Inside a drone's flat hub, this part carries the pull of one cargo bolt across to the hub's side wall, so that the thin decks do not bend. The decks are 40 mm apart. Measured from the axis of the M5 bolt, which passes through both decks, the wall's inner face is 59.25 mm away; both decks have a 3.4 mm hole at 54.5 mm, and the lower deck a 3.1 mm dowel hole at 28 mm. The bolt pulls down with about 200 N at full thrust. The maker needs 160 a year, as light as is sensible.

A strip on edge between the decks does this with little metal. I mill it from 6061, 40 mm high and 9.5 mm thick, which leaves 2.1 mm on each side of the 5.3 mm bolt hole. It ends 0.25 mm short of the wall, so it cannot foul the wall before its holes line up with the decks'.

A window of 45 x 32 mm leaves 4 mm flanges. Each takes half the 200 N; over half the window's length that is 100 N x 22.5 mm = 2.25 N·m, or 89 MPa, well inside 6061-T6. The dowel seat lies almost at the window's middle, where that bending is near zero, so it may cut right through the lower flange. The 9 mm of solid metal at the wall end holds an M3 thread from each deck.

The model, in FreeCAD:

```python
"""Hub rib, lying on its side: x runs from the M5 bolt's axis toward the wall, y is up in the hub, from mid-height, and z is the thickness."""

import FreeCAD as App
import Part
from FreeCAD import Vector

PITCH = {3: 0.5, 4: 0.7, 5: 0.8, 8: 1.25, 16: 1}  # ISO 261
DOWEL_D = 3
DOWEL_SEAT = 5
HUB_H = 40
WALL_TAP = 8
HUB_RIB_DOWEL = 28
SPACER_BORE = 5.3
HUB_RIB_T, HUB_RIB_POST, HUB_RIB_REACH, HUB_RIB_SCREW, HUB_RIB_WINDOW = 9.5, 5, 59, 54.5, (45, 32)


def drilled(d, depth, origin, direction):
    return Part.makeCylinder(d / 2, depth, origin, direction)


def tapped(d, depth, origin, direction):
    """A blind thread, drilled three pitches deeper."""
    thread = drilled(d, depth, origin, direction)
    return thread.fuse(drilled(d - PITCH[d], depth + 3 * PITCH[d], origin, direction))


def rib_outline():
    return Part.makeBox(HUB_RIB_POST + HUB_RIB_REACH, HUB_H, HUB_RIB_T, Vector(-HUB_RIB_POST, -HUB_H / 2, 0))


def rib_window():
    length, height = HUB_RIB_WINDOW
    window = Part.makeBox(length, height, HUB_RIB_T, Vector(HUB_RIB_POST, -height / 2, 0))
    return window.makeFillet(5, [e for e in window.Edges if e.BoundBox.ZLength > HUB_RIB_T / 2])


# It takes one cargo bolt's pull to the hub's wall, so that the decks need not bend.
rib = rib_outline().cut(rib_window())
rib = rib.cut(drilled(SPACER_BORE, HUB_H, Vector(0, HUB_H / 2, HUB_RIB_T / 2), Vector(0, -1, 0)))
for s in (-1, 1):
    rib = rib.cut(tapped(3, WALL_TAP, Vector(HUB_RIB_SCREW, s * HUB_H / 2, HUB_RIB_T / 2), Vector(0, -s, 0)))
rib = rib.cut(drilled(DOWEL_D, DOWEL_SEAT, Vector(HUB_RIB_DOWEL, -HUB_H / 2, HUB_RIB_T / 2), Vector(0, 1, 0)))

result = rib
Part.show(result)
```
